Design the piece that locks the end of a toothed belt into its steel holder on a moving table.

Datum: the axis of a vertical M4 screw, and the holder's top face.

- Belt: S3M, 3 mm pitch, 15 mm wide on edge, teeth 1.95 × 1.14 mm facing the axis, back 0.96 mm thick
- Holder slot: from 4.6 to 9.02 mm beside the axis, 15.8 mm deep, open above, 18 mm long
- Holder notch: 10 mm long, 4 mm deep, centred on the axis and crossing the 9.2 mm from the slot to the holder's far side, M4 thread below it
- The belt's back is to be squeezed by 0.15 mm
- Belt pull: 442 N along the slot
- Goes in and out from above through an 18 mm wide slot centred on the axis
- Quantity: 2,400 a year

The pull should pass through teeth and solid faces, with the screw only keeping the piece down. Five grooves share it at 442 / 5 = 88 N a tooth, which a pull test has to confirm. Each is 2.05 mm wide and 1.2 mm deep, slightly larger than the belt's tooth, with tips rounded to 0.28 mm.

The land between the grooves lies 8.21 mm from the axis. With 0.96 mm of belt behind it, that is 0.15 mm more than the slot allows, which is the squeeze asked for.

A 9.8 × 4 mm tab drops into the notch. Its root sees 442 / (9.8 × 4) = 11 MPa in shear, 17 MPa at the peak. The middle of the belt also lies 6 mm below the middle of the tab, and this tilt of 442 × 6 = 2,650 N mm twists the root: 2,650 / (0.26 × 9.8 × 4²) = 65 MPa more. The 82 MPa together stay below the 140 MPa or so at which 6061-T6 aluminium yields in shear. Against the tilt the screw holds the tab down with 2,650 / 4.9 = 540 N, a fifth of the proof load of an M4 screw of class 4.8. The belt's sideways offset turns the piece about the screw, and its flat back, 15.8 mm long, takes that against the holder.

Teeth and tab share one outline seen from above, so the part is a 15.5 mm length of extruded profile. Only the metal below the tab is milled away. No tooth has to be cut.

The part in FreeCAD (millimetres):

```python
"""Belt stopper. Its five grooves take five teeth of the belt's end. Origin on the screw's axis, 41 mm below the holder's top face."""

import math
import FreeCAD as App
import Part
from FreeCAD import Vector

PITCH, TEETH, BELT_W, BELT_Z = 3, 18, 15, 33
TURN = PITCH * TEETH
PITCH_R = TURN / (2 * math.pi)
CORD_DEPTH = 0.38                                      # from the pitch line to the land between the teeth
PULLEY_R = PITCH_R - CORD_DEPTH
TOOTH_W = 1.95
GROOVE_W, GROOVE_DEPTH, TIP_R = TOOTH_W + 0.1, 1.2, 0.28
WEB_FAR = 4.6
HOLDER_TOP = 41
STOPPER_L = 15.8
STOPPER_GROOVES = 5
STOPPER_Z = BELT_Z - BELT_W / 2
TAB_L = 9.8
TAB_Z = 37
SCREWS = {3: (0.5, 3.4, 5.5, 2.5), 4: (0.7, 4.5, 7, 3), 5: (0.8, 5.5, 8.5, 4), 6: (1, 6.6, 10, 5)}
CLEAR = {d: row[1] for d, row in SCREWS.items()}


def upright_edges(shape, y):
    """The edges along z at this y."""
    return [e for e in shape.Edges if e.BoundBox.ZLength > 1 and abs(e.CenterOfMass.y - y) < 1e-4]


def flank(width, top, depth):
    """Three points (half width, depth below the land) on the flank of an S3M tooth or groove."""
    return [(math.sqrt(TOOTH_W ** 2 - (v + CORD_DEPTH) ** 2) - TOOTH_W + width / 2, v) for v in (top, (top + depth) / 2, depth)]


def tooth_groove():
    """An S3M groove in a land that looks toward -y, PULLEY_R from the origin."""
    right = [Vector(u, v - PULLEY_R, STOPPER_Z) for u, v in flank(GROOVE_W, -CORD_DEPTH, GROOVE_DEPTH)]
    left = [Vector(-p.x, p.y, p.z) for p in right]
    wire = Part.Wire([
        Part.Arc(*right).toShape(),
        Part.LineSegment(right[-1], left[-1]).toShape(),
        Part.Arc(*reversed(left)).toShape(),
        Part.LineSegment(left[0], right[0]).toShape(),
    ])
    return Part.Face(wire).extrude(Vector(0, 0, HOLDER_TOP - STOPPER_Z))


# Toothed bar
stopper = Part.makeBox(STOPPER_L, PULLEY_R - WEB_FAR, HOLDER_TOP - STOPPER_Z, Vector(-STOPPER_L / 2, -PULLEY_R, STOPPER_Z))
groove = tooth_groove()
for i in range(STOPPER_GROOVES):
    stopper = stopper.cut(groove.translated(Vector((i - (STOPPER_GROOVES - 1) / 2) * PITCH, 0, 0)))
stopper = stopper.makeFillet(TIP_R, upright_edges(stopper, -PULLEY_R))
stopper = stopper.makeFillet(0.5, upright_edges(stopper, -WEB_FAR))

# Tab with the screw's hole
tab = Part.makeBox(TAB_L, 2 * WEB_FAR, HOLDER_TOP - TAB_Z, Vector(-TAB_L / 2, -WEB_FAR, TAB_Z))
tab = tab.makeFillet(0.5, upright_edges(tab, WEB_FAR))
tab = tab.cut(Part.makeCylinder(CLEAR[4] / 2, HOLDER_TOP - TAB_Z, Vector(0, 0, TAB_Z)))

result = stopper.fuse(tab).removeSplitter()
Part.show(result)
```
